A cleaning robot charges at 24 V and 40 A through two copper strips on its tail, one above the other with their middles 38 mm apart, and each strip needs one of these to hold and insulate it while the dock presses on it with 100 N. From the middle of the strip's back, two M5 screws pass upright through both holders 51 mm farther in and 45 mm to each side; the strip is 18 mm high, 154 mm wide and 3 mm thick, curved to a 300 mm radius with straight ends that fall back at 11 degrees, and has an M3 countersunk screw near each end. A soldered cable lug, 10 mm wide, sits on its back, 12 mm off the middle on one strip and 28 mm on the other; damp air, 3,000 a year.

Acetal insulates, takes up little water and holds a thread, so one piece of it can carry the strip directly. At 20 mm it backs the strip's whole height, and leaves 18 mm between the two holders for the cables.

The front edge follows the back of the strip, curve and straight ends, so over most of the strip the dock's push goes into the plastic instead of bending the copper. Behind it the block reaches 63 mm in, far enough to take the two 5.5 mm holes.

A slot 30 mm wide, open to the front, makes room for the lug. It runs from 5 to 35 mm off the middle and so clears both positions, which lets one shape serve both strips.

The outline is flat, so it is routed from plate without paying for a mould. The M3 threads are then tapped 10 mm deep, square to the sloping ends.

The model, in CadQuery:

```python
"""Contact holder. x points out toward the dock and z up from the holder's underside; the middle of the strip's back lies at (312.9, 0, 10)."""

from math import cos, radians, sin, tan
import cadquery as cq

STRIP_HALF = 77
STRIP_THICK = 3
HOLDER_THICK, HOLDER_BOLTS = 20, [(262, -45), (262, 45)]
STRIP_LEAN, STRIP_APEX = radians(11), 320
STRIP_RADIUS = 300
STRIP_END = STRIP_APEX - STRIP_HALF * tan(STRIP_LEAN)


def tapped_hole(d, pitch, plane, depth):
    """A thread so deep, and the tap drill's hole with its point beyond it; the plane's x points out of the hole."""
    drill = round(d - pitch + 0.049, 1)
    end = depth + 3 * pitch
    tip = end + 0.3 * drill
    return (
        cq.Workplane(plane)
        .polyline([(0, 0), (0, d / 2), (-depth, d / 2), (-depth, drill / 2), (-end, drill / 2), (-tip, 0.01), (-tip, 0)])
        .close()
        .revolve(360, (0, 0, 0), (1, 0, 0))
    )


back = STRIP_THICK / 2 / cos(STRIP_LEAN)
holder = (
    cq.Workplane("XY")
    .polyline([(250, -STRIP_HALF), (STRIP_END - back, -STRIP_HALF), (STRIP_APEX - back, 0), (STRIP_END - back, STRIP_HALF), (250, STRIP_HALF)])
    .close()
    .extrude(HOLDER_THICK)
    .edges("|Z and >X")
    .fillet(STRIP_RADIUS)
)
holder = holder.cut(cq.Workplane("XY").pushPoints(HOLDER_BOLTS).circle(5.5 / 2).extrude(HOLDER_THICK))

# for the lead
holder = holder.cut(cq.Workplane("XY").center(310, 20).rect(88, 30).extrude(HOLDER_THICK).edges("|Z").fillet(5))

# the contact's screws, 9 from the strip's ends
screw_x = STRIP_END + 9 * sin(STRIP_LEAN) - STRIP_THICK / 2 * cos(STRIP_LEAN)
screw_y = STRIP_HALF - 9 * cos(STRIP_LEAN) - STRIP_THICK / 2 * sin(STRIP_LEAN)
for side in (-1, 1):
    plane = cq.Plane(
        origin=(screw_x, side * screw_y, HOLDER_THICK / 2),
        xDir=(cos(STRIP_LEAN), side * sin(STRIP_LEAN), 0),
        normal=(0, 0, 1),
    )
    holder = holder.cut(tapped_hole(3, 0.5, plane, 10))

result = holder
```
